- Bolts to one side of a knee's hydraulic damper, lets it swing in the knee's block, and shows the valve setting.
- Depths run inward from the block's outer face.
- Block: recess 28.6 mm across, 1.5 mm deep; then a plain polymer bush, 20 mm bore, from 1.9 to 4.9 mm.
- Damper: flat face at 8 mm, with an 8 mm pilot standing 1 mm proud and two M4 holes 14 mm apart.
- Valve spindle through the centre: 6 mm, with an 8 mm collar 1 mm thick. The collar's outer face moves from 1 mm deep to flush, and must not come out further.
- The M4 screws have 7.6 mm button heads.
- Load: 0.8 kN across the axis, swinging about 30°.
- Sweat and dust; 1,000 a year.

This is a flanged trunnion, turned from 7075-T6 so that journal, pilot seat and bore share one chucking. The journal is 19.95 mm, with 0.05 mm of play in the bush, where it presses 800 / (20 × 3) = 13 MPa. Its flange, 28 mm across and 1.4 mm thick, lies flush in the 1.5 mm recess and leaves 0.1 mm of end play.

The 8.03 mm pilot seat centres the plate on the damper. The screws pass through 4.3 mm holes 7 mm from the centre, so their heads reach in to 7 − 3.8 = 3.2 mm. That overlaps the 4 mm radius collar by 0.8 mm and keeps the spindle captive with no extra ring. A counterbore, 8.2 mm across and 2.3 mm deep, gives the collar its travel.

Ten engraved ticks, 22.5° apart in two groups of five, are the valve's scale. The hexagon socket in the spindle's end can't point to them, as it looks the same every 60°. The spindle's designer is therefore asked for one engraved line from socket to rim, 0.4 mm wide and 0.2 mm deep like the ticks. Until the spindle has it, nothing points to the ticks and the plate doesn't show the setting. Where that line stands with the valve shut is zero. The spindle's 1 mm of travel takes two turns of a 0.5 mm pitch thread, so whole turns are counted from shut. The plate is anodised.

The model, in CadQuery:

```python
"""Dial plate."""

import cadquery as cq

SLIP = 0.03
RUN = 0.05
LEAD = 0.4
BOSS_Y = 27.5
TRUNNION_D = 20
DIAL_D = 28
DIAL_T = 1.4
FACE_Y = 19.5
PILOT_Y = 20.5
PILOT_D = 8
DIAL_SCREW_R = 7
DIAL_HOLE = 4.3
TICKS, TICK_R, TICK_W, TICK_DEPTH = (45, 67.5, 90, 112.5, 135), (4.8, 7.6), 0.4, 0.2  # degrees from each screw
SPINDLE_D = 6
COLLAR_BORE = 8.2
COLLAR_FLOOR = 25.2


def dial_section():
    """z is the distance from the knee's middle; the block's outer face, from which the brief's depths run inward, lies at BOSS_Y."""
    r, back = (TRUNNION_D - RUN) / 2, BOSS_Y - DIAL_T
    points = [(0, FACE_Y), (r - LEAD, FACE_Y), (r, FACE_Y + LEAD), (r, back), (DIAL_D / 2, back), (DIAL_D / 2, BOSS_Y), (0, BOSS_Y)]
    return cq.Workplane("XZ").polyline(points).close()


plate = (
    dial_section()
    .revolve(360, (0, 0), (0, 1))
    .faces(">Z")
    .workplane(origin=(0, 0, 0))
    .cboreHole(SPINDLE_D + 2 * RUN, COLLAR_BORE, BOSS_Y - COLLAR_FLOOR)
    .faces("<Z")
    .workplane(origin=(0, 0, 0))
    .hole(PILOT_D + SLIP, PILOT_Y - FACE_Y + LEAD)
    .faces(">Z")
    .workplane(origin=(0, 0, 0))
    .pushPoints([(DIAL_SCREW_R, 0), (-DIAL_SCREW_R, 0)])
    .hole(DIAL_HOLE)
)

tick = (
    cq.Workplane("YZ", origin=(TICK_R[0], 0, BOSS_Y))
    .polyline([(0, -TICK_DEPTH), (TICK_W / 2, 0), (-TICK_W / 2, 0)])
    .close()
    .extrude(TICK_R[1] - TICK_R[0])
)
for angle in [a + turn for a in TICKS for turn in (0, 180)]:
    plate = plate.cut(tick.rotate((0, 0, 0), (0, 0, 1), angle))

result = plate
```
